- This piece links one corner of a machine frame to a levelling foot and a castor.
- Datum: the foot's axis. x points out to the machine's nearer side, y out to its nearer front or back.
- Levelling foot: M16 stud, from below.
- Castor: swivels, with its wheel trailing 23 mm; centre at x -112, y -17; top plate 60 x 60; four M6 screws on a 48 mm square, from below.
- Above: a 40 mm square post centred at (5, 5), and two 40 mm square rails running inward from it, along y = 5 and along x = 5.
- Load: 620 N through either the foot or the castor.
- The four corners of the machine are mirror images.
- 1,200 a year, used indoors.

The foot stands almost under the post, so it hardly bends the plate. The castor does: with its wheel swung inward, the load stands 17 + 23 - 15 = 25 mm beyond the rail's edge. That gives 620 × 25 = 15,500 N mm, and a 60 mm strip of 12 mm plate takes that at about 11 MPa, far below the 235 at which S235 yields.

The threads decide the thickness. In 12 mm the M16 stud has six turns and the M6 screws ten, so no nuts are needed inside the frame.

I laser-cut it from S235, 172 x 74 with 10 mm corners, and tap five holes. That outline reaches under post and rail for the welds and covers the castor's top plate. All threads go right through, so the plate turned over fits the mirrored corners, and one piece serves all four.

The part in FreeCAD (millimetres):

```python
"""Foot plate, drawn about the middle of its outline, with its underside on z = 0; the foot's axis stands at (61, 12).

The places of foot, castor and plate are first given from the machine's middle.
"""

import FreeCAD as App
import Part
from FreeCAD import Vector

BOTH = (-1, 1)


def corners(x, y):
    return [(i * x, j * y) for i in BOTH for j in BOTH]


FOOT_X = 260
FOOT_Y = 220
FOOT_THREAD = 16
CASTOR_X, CASTOR_Y, CASTOR_HOLES = 148, 203, corners(24, 24)
FOOT_PLATE, FOOT_PLATE_R, FOOT_PLATE_AT = (172, 74, 12), 10, (199, 208)


def shifted(points, by):
    return [(x + by[0], y + by[1]) for x, y in points]


FOOT_PLATE_STUD = (FOOT_X - FOOT_PLATE_AT[0], FOOT_Y - FOOT_PLATE_AT[1])
FOOT_PLATE_HOLES = shifted(CASTOR_HOLES, (CASTOR_X - FOOT_PLATE_AT[0], CASTOR_Y - FOOT_PLATE_AT[1]))

length, width, thickness = FOOT_PLATE
plate = Part.makeBox(length, width, thickness, Vector(-length / 2, -width / 2, 0))
plate = plate.makeFillet(FOOT_PLATE_R, [e for e in plate.Edges if e.BoundBox.ZLength > thickness / 2])

holes = [Part.makeCylinder(FOOT_THREAD / 2, thickness + 2, Vector(*FOOT_PLATE_STUD, -1))]
for x, y in FOOT_PLATE_HOLES:
    holes.append(Part.makeCylinder(3, thickness + 2, Vector(x, y, -1)))  # M6

result = plate.cut(holes)
Part.show(result)
```
